Small part, 2,400 a year: the axle of a guide roller. Three rollers on an aluminium carriage keep an actuator's rod from turning.

Datum is the flat seat on the carriage, with the axis pointing outward. Inward there is a reamed 4 mm hole, which after 7.25 mm opens into a bore where a screw turns; the pin must not reach that bore. Outward sits the plastic roller, 4.5 mm wide with a 5 mm bore. Its outer end has a recess 6.4 mm across and 1.2 mm deep. The roller must turn freely and stay on, and nothing may stand out beyond it.

In use the roller presses sideways with up to 17 N, centred 2.6 mm out from the seat. If someone tightens a load without holding the rod, it can be 450 N once, and the pin should stay straight. Grease is present.

The 450 N case sizes the pin. The force acts 2.6 mm above the seat, so the 4 mm shank sees 450 x 2.6 = 1,170 N mm, and 1,170 / 6.4 = 183 N/mm². Stainless 303 takes that without bending, and it turns well.

The pin has three steps. The shank is 4.03 mm, pressed into the 4 mm hole, and 6 mm long, so it ends 1.25 mm short of the screw's bore. The journal is 4.92 mm, which gives the roller 0.08 mm of play. Because it is thicker than the shank, its shoulder stops on the seat and sets the depth without a gauge.

The journal is 3.5 mm long where the roller's web is 3.3 mm, so the roller floats by 0.1 mm each way. A 6 mm head, 1 mm thick, keeps the roller on and lies inside its recess. Journal and shank are turned in one chucking, then the pins are tumbled.

CAD program (CadQuery, mm):

```python
"""Roller pin. z = 0 is the shoulder that stops on the carriage."""

import cadquery as cq

EDGE = 0.4
RUNNING = 0.08  # play on plastic, taken off the shaft
ROLLER_W = 4.5
ROLLER_BORE = 5
ROLLER_SINK = 1.2
ROLLER_FLOAT = 0.1
PIN_D, PIN_PRESS, PIN_L, PIN_HEAD_D, PIN_HEAD_H = 4, 0.03, 6, 6, 1
PIN_JOURNAL_D, PIN_JOURNAL_L = ROLLER_BORE - RUNNING, ROLLER_W - ROLLER_SINK + 2 * ROLLER_FLOAT


pin = (
    cq.Workplane("XY")
    .circle((PIN_D + PIN_PRESS) / 2)
    .extrude(-PIN_L)
    .faces("<Z")
    .edges()
    .chamfer(EDGE)
    .faces(">Z")
    .workplane()
    .circle(PIN_JOURNAL_D / 2)
    .extrude(PIN_JOURNAL_L)
    .faces(">Z")
    .workplane()
    .circle(PIN_HEAD_D / 2)
    .extrude(PIN_HEAD_H)
)

result = pin
```
